A small gearmotor sets a mower's cutting height through this shaft and a plastic nut. 30,000 a year; the lower end stands in wet clippings.

Distances in mm run down from the motor's mounting face. The motor's shaft, Ø6 with a flat, reaches to 14. At about 1 an O-ring, 10.7 × 1.5, seals the shaft in the chassis wall, whose hole is Ø11.5. At 98.5 lies the top of a flanged plain bush, 6.04 bore, 4 long, which takes the downward thrust.

The nut is 16 tall; its top travels from 55 to 80. A loose yoke with an 8.7 mm bore slides on the shaft above the nut, up to 44.

The motor gives 0.28 N m. The nut must lift 180 N, move 1 mm/s at 48 rpm, and stay put with the power off.

At 48 rpm, 1 mm/s means a pitch of 1.25 mm, which is a standard M8 thread. Its lead angle of 3.2° is far below the friction angle of nearly 10°, so it holds without current. Lifting 180 N takes about 0.15 N m in the thread and 0.09 N m at the thrust shoulder, within the motor's 0.28 N m.

Wet clippings call for stainless steel, turned from bar.

The thread runs from 49 to 97.7 mm below the motor, past both ends of the nut's travel. Above it the plain stem keeps to 8 mm, so that the yoke can pass.

The head is 11 mm thick, to suit the O-ring. It is bored 6 mm and 14.5 mm deep for the motor's shaft, with a cross hole for an M3 set screw on the flat. That hole lies 9.5 mm below the motor, on the wet side of the O-ring, and leads into the bore, so the set screw goes in with thread sealant.

The head goes down through the O-ring, which is only about 10.4 mm inside once it is seated. A square 11 mm edge would cut the ring, so the head's lower edge has a chamfer 1.5 mm long that takes it down to 10 mm. The cross hole passes the ring too, so its mouth is countersunk to 3.8 mm and the edges are brushed round. A set screw 3 mm long, tight on the flat, stands up to 0.2 mm proud beside the hole and would scrape the ring, so it goes in from below, once the head is through.

The lower journal is 5.94 mm. Its shoulder is narrow: 180 N on 8.7 mm² is 21 MPa on the bush, which I accept at this slow speed.

The model, in CadQuery:

```python
"""Lead screw. z points up; the motor's mounting face lies at z = 179."""

import math
import cadquery as cq

WALL = 3
LINK_BAY_TOP = 176
STRAP_T = 2.5
STRAP_FOOT = 77


def turned(profile):
    """A solid of revolution about z from corners (radius, z)."""
    return cq.Workplane("XZ").polyline(profile).close().revolve(360, (0, 0), (0, 1))


def drilled(d, mouth, depth):
    """A drilled hole along z with its point; depth is signed."""
    return turned([(0, mouth), (d / 2, mouth), (d / 2, mouth + depth), (0, mouth + depth + math.copysign(d * 0.18, depth))])


LEAD_FOOT = STRAP_FOOT + STRAP_T + 1  # on the flange of its bush
LEAD_THREAD, LEAD_HEAD, LEAD_SET_Z = (LEAD_FOOT + 0.8, 130), (158, LINK_BAY_TOP + WALL - 0.2), 169.5
LEAD_HEAD_R, LEAD_BORE = 5.5, 14.5
LEAD_SCREW = [
    (2.5, LEAD_FOOT - 5),
    (2.97, LEAD_FOOT - 4.5),
    (2.97, LEAD_FOOT),
    (3.45, LEAD_FOOT),
    (4, LEAD_THREAD[0]),
    (4, LEAD_HEAD[0]),
    (LEAD_HEAD_R - 0.5, LEAD_HEAD[0]),
    (LEAD_HEAD_R, LEAD_HEAD[0] + 1.5),
    (LEAD_HEAD_R, LEAD_HEAD[1] - 0.3),
    (LEAD_HEAD_R - 0.3, LEAD_HEAD[1]),
]  # the chamfer under the head opens the O-ring

screw = turned([(0, LEAD_SCREW[0][1]), *LEAD_SCREW, (0, LEAD_HEAD[1])])
screw = screw.cut(drilled(6, LEAD_HEAD[1], -LEAD_BORE))
screw = screw.cut(cq.Workplane("YZ", origin=(0, 0, LEAD_SET_Z)).circle(3 / 2).extrude(7))
countersink = cq.Solid.makeCone(1, 3, 2, cq.Vector(LEAD_HEAD_R - 0.9, 0, LEAD_SET_Z), cq.Vector(1, 0, 0))
screw = screw.cut(cq.Workplane(obj=countersink))  # countersink, brushed round: the O-ring passes it

result = screw
```
